Inside a roadheader's boom, a tube of 659.6 mm diameter slides lengthwise, with a key on each side that is 51 mm high and reaches 368 mm from the tube's axis. This part holds two bearing half rings, 790 mm outside, flat against its front face by sixteen M20 bolts on a 365 mm radius, at every 20° from 20° to 160° above the keys and the same below, and passes up to 600 kN square to the tube from them into the boom's walls, 398 mm either side of the axis, and its floor, 400 mm below; the tube itself must never touch the part. Grit and grease are about, the boom's roof lies 433 mm above the axis, and eight are needed a year.

The load has to get from a ring of bolts to walls close beside it, so a solid cross plate is the shortest way. I cut it from 50.8 mm S355 and weld it to both walls and the floor. The half rings come within 5 mm of the walls and the floor, so with square edges a fillet on the front face would hold them off it. The front edges along both walls and the floor therefore have a 12 mm bevel at 45°, and the weld that fills it is ground flush with the face.

An upright load comes on one half ring, so each of its eight bolts passes 600 / 8 = 75 kN. The plate is thick enough to be the nut, with 2.5 diameters of M20 thread. The threads are cut after welding, in line through both plates of a boom, because welding would pull the two circles apart.

The opening is 683.6 mm, so the tube clears it by 12 mm all round. Slots beside it leave the keys 8 mm outward and 10 mm above and below. Only 22 mm of plate remains outside each slot, and 10 mm at the front face until the weld fills the bevel, but the boom's wall is welded on there. The upper corners are cut off at a slant, as nothing is bolted to them.

CAD program (CadQuery, mm):

```python
"""Guide plate."""

import math
import cadquery as cq

T32 = 31.75
T38 = 38.1
T51 = 50.8
BOOM_HALF, BOOM_BOTTOM, AXIS_H = 430, -600, -200
BOOM_IN = BOOM_HALF - T32
SLIDE_D = 659.6

SHOE_BOLTS = [(365 * math.cos(math.radians(a)), 365 * math.sin(math.radians(a))) for a in range(20, 161, 20)]
KEY_HEIGHT, KEY_DEPTH = T51, T38


def make_guide_plate():
    low, high = BOOM_BOTTOM - AXIS_H, 400
    return (
        cq.Workplane("XY")
        .polyline([(-BOOM_IN, low), (BOOM_IN, low), (BOOM_IN, 200), (200, high), (-200, high), (-BOOM_IN, 200)])
        .close()
        .extrude(T51)
        # along the floor and both walls, for welds ground flush with the front face
        .faces(">Z").edges("<Y or <X or >X").chamfer(12)
        .faces(">Z").workplane(origin=(0, 0, 0))
        .hole(SLIDE_D + 24)
        .faces(">Z").workplane(origin=(0, 0, 0))
        .rect(SLIDE_D + 2 * (KEY_DEPTH + 8), KEY_HEIGHT + 20)
        .cutThruAll()
        .faces(">Z").workplane(origin=(0, 0, 0))
        .pushPoints(SHOE_BOLTS + [(x, -y) for x, y in SHOE_BOLTS])
        .hole(20)
    )


result = make_guide_plate()
```
